In a robot's neck, three equal supports hold the head's base plate above the mast's cap and leave a bay for a motor between them.

- Distance between the two plates' faces: 90 mm.
- Both plates are 5 mm thick, with 5.5 mm holes on a radius of 56 mm, at (±55.5, −8) and (0, 56).
- M5 x 12 screws come through the plates from outside.
- The lower plate ends at a radius of 63 mm, so a support can be 14 mm thick at most.
- Load: a visitor's hand pushes the globe with 50 N sideways, 170 mm above the upper plate's underside.
- Dry, no motion.
- 120 a year.

Half-way down the supports the push makes 50 × 215 = 10.8 N m. Fore and aft they stand 64 mm apart, so one of them sees about 170 N, which is little for an M5 screw. Sideways bending is below 10 MPa.

So the thread sets the diameter. Bright aluminium bar of 10 mm leaves 2.5 mm of wall round an M5 thread; 8 mm bar would leave 1.5 mm. The bar is bought to size, and the lathe only faces it to 90 mm, breaks the edges by 0.4 mm and taps both ends.

The threads are 12 mm deep. The screws enter by 7 mm, so they clamp before they reach the bottom.

CAD program (CadQuery, mm):

```python
"""Neck pillar."""

import cadquery as cq

PITCH = {2: 0.4, 3: 0.5, 4: 0.7, 5: 0.8, 6: 1, 8: 1.25}
TAP_DRILL = {2: 1.6, 3: 2.5, 4: 3.3, 5: 4.2, 6: 5, 8: 6.8}
MAST_Z1 = 1085
PLATE_T = 5
NECK_PLATE_Z = 1180


def tap(body, face, d, depth):
    """A blind thread; its drill goes three pitches further."""
    return (
        body.faces(face)
        .workplane(origin=(0, 0, 0))
        .cboreHole(TAP_DRILL[d], d, depth, depth + 3 * PITCH[d])
    )


d = 10
length = NECK_PLATE_Z - MAST_Z1 - PLATE_T
thread = 5
depth = 12

rod = cq.Workplane("XY").circle(d / 2).extrude(length).edges("%CIRCLE").chamfer(0.4)
rod = tap(rod, ">Z", thread, depth)
rod = tap(rod, "<Z", thread, depth)

result = rod
```
